Current has to get from a thin heating ribbon on a hot oven wall, out through the insulation, to a terminal block, by a conductor of which 4,800 are needed a year. Measured outward from the wall, the ribbon's upper face lies at 1.1 mm, a mica cover with a 3 mm hole begins at 2, a ceramic sleeve with a 3 mm bore runs from 3 to 106, and there the block begins, with a hole of 2 mm, 9 deep, whose clamping screw bears at 111; a second conductor runs parallel, 8 mm away. The ribbon is nichrome, 0.1 thick and 2 to 4 wide, to be joined by resistance welding; it reaches 365 °C in air and carries up to 3.9 A, while the block itself takes any pull from the leads.

One end of this conductor is welded to a ribbon at up to 365 °C, and the other is held by a screw. Nickel suits both: it hardly scales at that heat, where copper would, and it welds well to nichrome.

The block's 2 mm hole sets the wire's size. A 2 mm wire would have no play and might not go into the block, so the wire is 1.9 mm thick, which leaves 0.1 mm. Hot, its resistance is about 0.01 Ω, so it loses only 3.9² × 0.01 = 0.15 W.

The inner end has a head 4 mm across. It covers the widest ribbon, which gives the weld its area, and it cannot pull through the cover's 3 mm hole. At 0.9 mm thick it just fills the space between ribbon and cover. Two neighbouring heads keep 4 mm apart.

The pin is 112.9 mm long overall and so ends 114 mm from the wall: 3 mm beyond the clamping screw and 1 mm short of the hole's bottom.

Cold heading forms the head from the wire itself, without waste or a second joint, and is quick at 4,800 a year.

CAD program (CadQuery, mm):

```python
"""Heater pin. z = 0 is the head's face on the ribbon, 1.1 mm from the oven wall; z points outward."""

import cadquery as cq

HOOP_H = 55
MICA_T = 1
CARD_T = 0.8
RIBBON_T = 0.1
ELEMENT_T = CARD_T + 2 * RIBBON_T
TAIL_D = 1.9  # 0.1 of play in the block's 2 mm hole
TAIL_HEAD = (4, ELEMENT_T - RIBBON_T)
TAIL_Z, TAIL_PROUD = MICA_T + RIBBON_T, 8
POST_WASHER_T = 1
BOARD_T = 25
WRAP_T = 2 * BOARD_T
JACKET = HOOP_H + WRAP_T
LEAD_H = JACKET + POST_WASHER_T

height = LEAD_H

head = cq.Workplane("XY").circle(TAIL_HEAD[0] / 2).extrude(TAIL_HEAD[1])
tail = cq.Workplane("XY").circle(TAIL_D / 2).extrude(height + TAIL_PROUD - TAIL_Z)
pin = head.union(tail)

result = pin
```
